- Gives a pocket instrument four soft keys over four small switches.
- Datum: the underside of the 0.15 mm film that covers the instrument's face.
- Key centres (x, y): (–9, –4.7), (–3, –6.4), (3, –6.4), (9, –4.7) mm.
- Film: a 4.8 mm square hole over each key.
- Shell: a recess 6.6 mm square round each key, its floor a ledge 0.5 mm below the datum, with a 5.2 mm square opening under each key.
- Switch plungers: 2 mm across, tops 0.65 mm below the datum; 0.25 mm travel at 1.6 N.
- Keys must be found by touch, return by themselves and not fall out.
- Dusty hands, 0 to 40 °C.
- One per instrument, 3,000 instruments a year.

Four loose keys would each need placing, so they share one web, compression moulded in silicone, which stays soft in the cold and springs back.

The web is 0.5 mm thick and fills the gap between ledge and film. Round each key it is 6.4 mm square, so it clears the recess by 0.1 mm a side, laps the shell's opening by 0.6 mm and the film by 0.8 mm, and can't come out either way. With the keys 6 mm apart these squares run into each other and make one piece.

Each key is 4.4 mm square, 0.2 mm clear of the film all round. It stands 0.4 mm above the film, enough to feel, with its top edge rounded to 0.3 mm. The web's underside rests 0.15 mm above the plungers, so no switch is held down; a full press moves the key 0.4 mm.

The part in CadQuery (millimetres):

```python
"""Keypad."""

import cadquery as cq

EDGE = 0.3
OVERLAY_T = 0.15
KEYS, KEY_W, KEY_R, KEY_RISE = [(-9, -4.7), (-3, -6.4), (3, -6.4), (9, -4.7)], 4.4, 0.8, 0.4
MAT_W = 6.4
MAT_T = 0.5


def key_squares(z, width, height):
    square = (
        cq.Workplane("XY")
        .box(width, width, height, centered=(True, True, False))
        .edges("|Z")
        .fillet(KEY_R + (width - KEY_W) / 2)
    )
    squares = cq.Workplane("XY")
    for x, y in KEYS:
        squares = squares.add(square.translate((x, y, z)))
    return squares.combine()


keypad = (
    key_squares(-MAT_T, MAT_W, MAT_T)
    .union(key_squares(0, KEY_W, OVERLAY_T + KEY_RISE))
    .faces(">Z")
    .edges()
    .fillet(EDGE)
)

result = keypad
```
